- Roofs a bed of fins on a copper plate, so that a blower on top draws air in from the ends, and carries that blower.
- Datum: centre of the plate's top, 103.6 x 120 mm; y along the fins.
- Fin tops: z = 8.2, out to x ±50.5. No fins stand at x 18.1 to 31.4 beyond y ±46.
- There, at (±25, ±53.8), four 5 mm screws carry washers and springs 9.4 across, which press down with 42 N or more at all times.
- Two springs, 10.7 across, stand on the plate at (±45.35, 0).
- Blower: underside flat but for a conical recess round each screw, 1 deep, 6.8 across at its mouth and 4.8 at its floor; 56 mm inlet at the centre. 2 mm screws enter it from below at (35.6, -25.7), (23.7, 29.7) and the points opposite; their heads are 4 across and 0.8 high and may not touch the fins.
- Stay within the plate's outline. Indoor air. 20,000 a year; keep it cheap.

It carries no heat worth counting, so I choose mild steel, DC01, 0.8 thick, nickel plated against rust. A progressive die makes it, with one thickness and one bend radius of 0.5.

The roof lies flat on the fins. Its 58 mm opening clears the blower's inlet by 1 mm all round. Folded skirts along both long sides stiffen the sheet.

The end springs can hold the cover for nothing. Beside the centre fins the roof steps down in four tabs, which lie on the plate under the washers, with 5.8 holes for the screws. Reliefs beside the tabs let them bend without tearing the roof. Round the middle springs, 13 mm wide cut-outs leave room on every side.

The blower's screw heads would foul the fins. At each one the roof is pressed up by 1 mm into a dimple, 4.4 wide at its top, so that the head ends 0.2 above the fin tops.

The model, in CadQuery:

```python
"""Cover."""

import cadquery as cq

WIDTH = 103.6
LENGTH = 120
END_X = 25
END_Y = 53.8
END_SPOTS = [(-END_X, END_Y), (END_X, -END_Y), (END_X, END_Y), (-END_X, -END_Y)]  # in the order of tightening
FIN_H = 8.2
COVER_T, BEND_R = 0.8, 0.5
COVER_H = FIN_H + COVER_T  # the roof lies on the fins, which carry the blower
SKIRT_H, SKIRT_R = 7.6, 2
NOTCH_X, NOTCH_Y, NOTCH_R = 40, 45.6, 1.5  # cut-outs at the end screws
TAB_WALL, TAB_TIP, TAB_Y, TAB_R, TAB_HOLE = 19.5, 30.9, 47.5, 1.5, 5.8
RELIEF_X = TAB_WALL - 2 * COVER_T - BEND_R  # a bend relief beside each tab
U_W, U_X = 13, 45  # cut-outs at the middle screws
OPENING_D = 58
DIMPLE_D, DIMPLE_H, DIMPLE_HOLE = 4.4, 1, 2.5  # they sink the blower screws' heads
SKEW = 24
EAR, TONGUE = (22.1, -38), (33.7, 17.5)  # screw bosses
BOSSES = [EAR, TONGUE, (-EAR[0], -EAR[1]), (-TONGUE[0], -TONGUE[1])]


def mirrored(corners):
    """Corners of the right half, then those of the left half."""
    points = [c[:2] for c in corners]
    return points + [(-x, y) for x, y in reversed(points)]


def folded(corners, length):
    """A bent sheet that runs from the +y end of the cover; a corner's third number is its radius."""
    sheet = cq.Workplane("XZ", origin=(0, LENGTH / 2, 0)).polyline(mirrored(corners)).close().extrude(length)
    for x, z, *bend in corners:
        if bend:
            sheet = (
                sheet.edges("|Y")
                .filter(lambda e: abs(abs(e.Center().x) - x) < 0.01 and abs(e.Center().z - z) < 0.01)
                .fillet(bend[0])
            )
    return sheet


t, r, roof = COVER_T, BEND_R, COVER_H - COVER_T
hem = COVER_H - SKIRT_H
channel = [(WIDTH / 2 - t, roof, r), (WIDTH / 2 - t, hem), (WIDTH / 2, hem), (WIDTH / 2, COVER_H, r + t)]
step = [(TAB_WALL - t, roof, r), (TAB_WALL - t, 0, r + t), (TAB_TIP, 0), (TAB_TIP, t), (TAB_WALL, t, r), (TAB_WALL, COVER_H, r + t)]
notch = [(RELIEF_X, TAB_Y), (RELIEF_X, NOTCH_Y), (NOTCH_X, NOTCH_Y), (NOTCH_X, LENGTH)]

notches = cq.Workplane().polyline(mirrored(notch)).close().extrude(COVER_H)
cover = folded(channel, LENGTH).cut(notches).cut(notches.mirror("XZ"))
cover = (
    cover.edges("|Z")
    .filter(lambda e: abs(abs(e.Center().x) - NOTCH_X) < 0.01 and abs(abs(e.Center().y) - LENGTH / 2) < 0.01)
    .fillet(NOTCH_R)
)

slots = cq.Workplane().rarray(2 * U_X + WIDTH - U_W, 1, 2, 1).slot2D(WIDTH, U_W).extrude(COVER_H)
opening = cq.Workplane().circle(OPENING_D / 2).extrude(COVER_H)
cover = cover.cut(slots).cut(opening)
cover = cover.edges("|X").edges("<Z").fillet(SKIRT_R)

tabs = folded(step, LENGTH / 2 - TAB_Y)
tabs = tabs.edges("|Z").filter(lambda e: abs(abs(e.Center().x) - TAB_TIP) < 0.01).fillet(TAB_R)
cover = cover.union(tabs).union(tabs.mirror("XZ"))
cover = cover.cut(cq.Workplane().pushPoints(END_SPOTS).circle(TAB_HOLE / 2).extrude(COVER_H))

dimple_spots = cq.Workplane().transformed(rotate=cq.Vector(0, 0, SKEW)).pushPoints(BOSSES)
cone = cq.Solid.makeCone(DIMPLE_D / 2 + DIMPLE_H, DIMPLE_D / 2, DIMPLE_H)
dimples = dimple_spots.eachpoint(cone, True)
cover = (
    cover.union(dimples.translate((0, 0, COVER_H)))
    .cut(dimples.translate((0, 0, roof)))
    .cut(dimple_spots.circle(DIMPLE_HOLE / 2).extrude(COVER_H + DIMPLE_H))
)

result = cover
```
